- Job: tie two corner posts together at the top of a packing machine's welded frame, and carry one end of a light roof channel.
- Posts: 60 mm square, outside corner radius 6, with 1,240 mm between their facing sides. Their tops are 2,330 mm above the floor.
- A flat guard panel lies against the posts' outer faces and crosses this part, so nothing may stand proud there.
- Roof channel: 180 mm wide, laid across the middle of the span at post-top level. It has two 6.6 mm holes, 50 mm either side of mid-span, on the centreline of the posts. It can be reached only from above.
- Load: about 100 N down at mid-span, from the channel, a rotary air union and its leads.
- Indoors, damp, with wet cleaning.
- 40 a year.

The load is small; what matters is a flush, square corner. I use the posts' own section, 60 x 60 x 4 mm S235 tube, sawn to 1,240 mm and welded between them. All faces then line up. At the outer face each post's rounded corner leaves a groove 6 mm wide beside the rail's end; the weld fills it and is ground flush, so that no bead holds the panel off. As a simply supported beam it sags about 0.04 mm under 100 N, so nothing heavier is needed.

The channel's screws can't have nuts behind them in a closed tube, and a 4 mm wall holds few turns of an M6 thread. Two 9 mm holes in the upper face, 100 mm apart, therefore take blind rivet nuts. Each has a small countersink so that the nut's head sits flush under the channel.

A 4.5 mm hole in the underside, 100 mm from one end, vents the tube while its ends are welded shut. The rail is painted with the frame.

The part in FreeCAD (millimetres):

```python
"""Top rail."""

import FreeCAD as App
import Part
from FreeCAD import Vector

TUBE, WALL, TUBE_R = 60, 4, 6
IN_Y = 620
ROOF_SCREW = 50
VENT = 4.5
LEAD_IN = 0.5
NUT_HOLE, NUT_GRIP = {6: 9}, {6: WALL}  # blind rivet nuts
Z = Vector(0, 0, 1)
BOTH = (-1, 1)


def drill(shape, d, points, way, depth):
    return shape.cut([Part.makeCylinder(d / 2, depth, p, way) for p in points])


def countersink(shape, d, points, way, depth):
    """A 90 degree cone, d across at the face."""
    return shape.cut([Part.makeCone(d / 2, d / 2 - depth, depth, p, way) for p in points])


def seat(shape, d, points, way, depth):
    """A bore with a lead-in."""
    shape = drill(shape, d, points, way, depth)
    return countersink(shape, d + 2 * LEAD_IN, points, way, 2 * LEAD_IN)


def rounded_bar(long, size, r):
    """Square bar along Y about the origin, with rounded long edges."""
    bar = Part.makeBox(size, long, size, Vector(-size / 2, -long / 2, -size / 2))
    return bar.makeFillet(r, [e for e in bar.Edges if abs(e.Length - long) < 1e-6])


def tube(long):
    """Hollow section about the origin, with a vent for welding."""
    section = rounded_bar(long, TUBE, TUBE_R).cut(rounded_bar(long, TUBE - 2 * WALL, TUBE_R - WALL))
    return drill(section, VENT, [Vector(0, 100 - long / 2, -TUBE / 2)], Z, WALL)


# in walls thinner than the screw: thread, places, and the way the face looks
RIVET_NUTS = [(6, [Vector(0, k * ROOF_SCREW, TUBE / 2) for k in BOTH], Z)]

rail = tube(2 * IN_Y)
for d, points, out in RIVET_NUTS:
    rail = seat(rail, NUT_HOLE[d], points, -out, NUT_GRIP[d])

result = rail
Part.show(result)
```
